- Top plate of a sprung AGV drive module. It joins the slewing ring above to a hinge and springs below. 300 a year.
- Datum: swivel axis at the plate's top; y to the rear.
- On top: a 131 mm race with eight M6 screws on a 96 mm circle; a 4 x 4 mm seal of 145 mm mean diameter. Grease must reach radius 68 from the rear edge.
- Cables pass through a 76 mm hole.
- Encoder at y = -102: 38 mm body hanging below a face 8 mm down, 20 mm pilot, M3 on a 30 mm circle.
- Hinge brackets below: M8 threads at x = ±40 and ±88, y = 93 and 109.
- Springs, 40 mm across and 20.5 mm inside, at x = ±80, y = -94 and -36. They need 11 mm above the underside. Inside them, 18 mm posts (front) and 16 mm buffers (rear) end the stroke against the plate, 2 mm above its underside.
- Front springs' shoulder screws: 10 mm, heads 16 x 4 mm, leaning up to 4.8°.
- A key must reach screws below at x = ±97, y = ±9.5 and ±65.
- Load 11.8 kN, roll moment 1,720 Nm.

Nearly everything here is a pocket or a hole in one flat piece, so I cut the outline by laser from 20 mm C45 and mill both faces to 19 mm. The spring pockets go 11 mm deep and leave 8 mm of steel over most of each spring, but 5 mm where the seal's groove crosses the pair at y = -36, and 4 mm in a narrow crescent behind each shoulder screw's head, where its recess overlaps the pocket.

The race sits in a recess 1.5 mm deep, which centres it. The brackets stand against a 2 mm step in the underside, so the step squares them up and takes the forward push of the drive; in reverse the M8 screws hold by friction.

The shoulder screws lean as the plate swings, so their holes are slots, 11 mm wide and 2.5 mm longer than wide. Their heads sink 4 mm, flush with the top when the module is unloaded.

Grease enters by a 7 mm hole drilled from the rear edge and rises through a 3 mm hole at radius 68. The encoder's pocket is open to the front. Eight 9 mm holes let the key through. The cable hole's lower mouth is chamfered.

The part in CadQuery (millimetres):

```python
"""Upper plate. Its top is z = 0."""

import cadquery as cq
from math import cos, radians, sin, tan


def polar(radius, angle):
    return radius * cos(radians(angle)), radius * sin(radians(angle))


def circle_of(diameter, count, start=0):
    return [polar(diameter / 2, start + 360 * k / count) for k in range(count)]


EDGE = 0.5  # lead-in chamfer
POINT = 140  # drill point
CLEARANCE = {3: 3.4, 4: 4.5, 5: 5.5, 6: 6.6, 8: 9}
COUNTERBORE = {3: 6.5, 5: 9.5, 6: 11, 8: 14}
LOWER_L = 244
LOWER_R = 4
CABLE_HOLE = 76
UPPER_W, UPPER_FRONT, UPPER_T, UPPER_R = 212, -117, 19, 10
UPPER_SIDE_END = 66
UPPER_WAIST, UPPER_REAR_W = 76, 200
KEY_HOLE = 9  # over each rail screw: the sprung top lifts off the drives as one, and frees the motors
HINGE_Y = 101
KNUCKLE = 32
REBATE = 2
UPPER_STEP = HINGE_Y - KNUCKLE / 2
LUG_X = 40
LUG_W = 16
FORK = 32
BLOCK_X = LUG_X + (LUG_W + FORK) / 2
LUG_SCREWS = (-8, 8)
LUG_SINK = 10
SPRING_X, SPRING_ROWS = 80, (-94, -36)
SPRINGS = [(side * SPRING_X, y) for y in SPRING_ROWS for side in (-1, 1)]
UPPER_POCKET_D = 42
UPPER_POCKET = 11
SPIGOT_D = 19
UPPER_SPIGOT = 2
REBOUND_HEAD_H = 4
REBOUND_SINK, REBOUND_SLOT, REBOUND_SWAY = 20, 11, 2.5  # the screw leans as the plate swings
RING_M, RING_TEETH, HEADING_TEETH = 1, 182, 22
RING_FOOT = 1
BALL_CIRCLE = 132
RING_GAP = 1  # the race's diameter is so much under the ball circle's
RACE_D = BALL_CIRCLE - RING_GAP
RACE_SUNK = 1.5
RACE_CIRCLE = 96
RACE_SCREWS = circle_of(RACE_CIRCLE, 8, 22.5)
SEAL_W = 4
SEAL_H = 4
LOWER_SEAL = 145
NIPPLE_THREAD = 8
NIPPLE_PITCH = 1
NIPPLE_Z = -8.5
GREASE_WAY, GREASE_TAP, GREASE_HOLE, GREASE_Y = NIPPLE_THREAD - NIPPLE_PITCH, 8, 3, 68  # it opens under the balls
ENCODER_Y = -RING_M * (RING_TEETH + HEADING_TEETH) / 2
ENCODER_SEAT = -8
ENCODER_PILOT = 20
ENCODER_POCKET, ENCODER_SLOT, PINION_ROOM, PINION_SUNK = 41, 8, 19, 3.5
ENCODER_HOLES, ENCODER_SINK = circle_of(30, 3, 90), 3.5  # a 38 mm encoder's face: pilot 20, 3 x M3 on PCD 30
ENCODER_SCREWS = ENCODER_HOLES[1:]  # the two that a key reaches beside the gear ring
CASE_X = 68
RAIL_SCREWS = [(x, 29) for x in (-65, -9.5, 9.5, 65)]  # along the plate's y, and outward from CASE_X
RAIL_SCREWS_ON_PLATE = [(side * (CASE_X + z), side * x) for side in (-1, 1) for x, z in RAIL_SCREWS]
BRACKET_THREADS = [(y, end * (FORK + LUG_W) / 2) for end in (-1, 1) for y in LUG_SCREWS]
LUG_HOLES = [(side * BLOCK_X + x, HINGE_Y + y) for side in (-1, 1) for y, x in BRACKET_THREADS]


def upper_outline():
    half, rear = UPPER_W / 2, LOWER_L / 2
    right = [(half, UPPER_FRONT), (half, UPPER_SIDE_END), (UPPER_REAR_W / 2, UPPER_WAIST), (UPPER_REAR_W / 2, rear)]
    return right + [(-x, y) for x, y in right[::-1]]


top = cq.Workplane("XY")
bottom = cq.Workplane("XY", origin=(0, 0, -UPPER_T))

plate = (
    cq.Workplane("XY")
    .polyline(upper_outline())
    .close()
    .extrude(-UPPER_T)
    .edges("|Z and (not >Y)")
    .fillet(UPPER_R)
    .edges("|Z and >Y")
    .fillet(LOWER_R)
)

# Slewing ring
race_and_cable_hole = (
    cq.Workplane("XZ")
    .polyline([
        (0, 0),
        (RACE_D / 2 + EDGE, 0),
        (RACE_D / 2, -EDGE),
        (RACE_D / 2, -RACE_SUNK),
        (CABLE_HOLE / 2, -RACE_SUNK),
        (CABLE_HOLE / 2, EDGE - UPPER_T),
        (CABLE_HOLE / 2 + EDGE, -UPPER_T),
        (0, -UPPER_T),
    ])
    .close()
    .revolve(360, (0, 0), (0, 1))
)
rear = LOWER_L / 2
grease_way = (
    cq.Workplane("XY", origin=(0, 0, NIPPLE_Z))
    .polyline([
        (0, rear),
        (NIPPLE_THREAD / 2, rear),
        (NIPPLE_THREAD / 2, rear - GREASE_TAP),
        (GREASE_WAY / 2, rear - GREASE_TAP),
        (GREASE_WAY / 2, GREASE_Y),
        (0, GREASE_Y - GREASE_WAY / 2 / tan(radians(POINT / 2))),
    ])
    .close()
    .revolve(360, (0, 0), (0, 1))
)
plate = (
    plate.cut(race_and_cable_hole)
    .copyWorkplane(top)
    .pushPoints(RACE_SCREWS)
    .hole(6)
    .copyWorkplane(top)
    .circle((LOWER_SEAL + SEAL_W) / 2)
    .circle((LOWER_SEAL - SEAL_W) / 2)
    .cutBlind(RING_FOOT - SEAL_H)
    .cut(grease_way)
    .copyWorkplane(top)
    .pushPoints([(0, GREASE_Y)])
    .hole(GREASE_HOLE, -NIPPLE_Z)
)

# Heading encoder
plate = (
    plate.copyWorkplane(bottom)
    .pushPoints([(0, ENCODER_Y - 20)])
    .slot2D(40 + ENCODER_POCKET, ENCODER_POCKET, 90)
    .cutBlind(UPPER_T + ENCODER_SEAT)
    .copyWorkplane(bottom)
    .pushPoints([(0, ENCODER_Y - 20)])
    .slot2D(40 + ENCODER_SLOT, ENCODER_SLOT, 90)
    .cutBlind(UPPER_T)
    .copyWorkplane(bottom)
    .pushPoints([(0, ENCODER_Y)])
    .circle(ENCODER_PILOT / 2)
    .cutBlind(UPPER_T + ENCODER_SEAT + 2)
    .copyWorkplane(top)
    .pushPoints([(0, ENCODER_Y)])
    .circle(PINION_ROOM / 2)
    .cutBlind(-PINION_SUNK)
    .copyWorkplane(top)
    .pushPoints([(x, ENCODER_Y + y) for x, y in ENCODER_SCREWS])
    .cboreHole(CLEARANCE[3], COUNTERBORE[3], ENCODER_SINK)
)

# Springs and rebound screws
fronts = [(x, y + REBOUND_SWAY / 2) for x, y in SPRINGS[:2]]
plate = (
    plate.copyWorkplane(bottom)
    .pushPoints(SPRINGS)
    .circle(UPPER_POCKET_D / 2)
    .cutBlind(UPPER_SPIGOT)
    .copyWorkplane(bottom)
    .pushPoints(SPRINGS)
    .circle(UPPER_POCKET_D / 2)
    .circle(SPIGOT_D / 2)
    .cutBlind(UPPER_POCKET)
    .copyWorkplane(top)
    .pushPoints(fronts)
    .circle(REBOUND_SINK / 2)
    .cutBlind(-REBOUND_HEAD_H)
    .copyWorkplane(top)
    .pushPoints(fronts)
    .slot2D(REBOUND_SWAY + REBOUND_SLOT, REBOUND_SLOT, 90)
    .cutBlind(-UPPER_T)
)

# Hinge brackets, and the way to the rail screws
plate = (
    plate.copyWorkplane(top)
    .pushPoints(RAIL_SCREWS_ON_PLATE)
    .hole(KEY_HOLE)
    .copyWorkplane(bottom)
    .pushPoints([(0, UPPER_STEP + KNUCKLE)])
    .rect(UPPER_W, 2 * KNUCKLE)
    .cutBlind(REBATE)
    .copyWorkplane(top)
    .pushPoints(LUG_HOLES)
    .cboreHole(CLEARANCE[8], COUNTERBORE[8], LUG_SINK)
)

result = plate
```
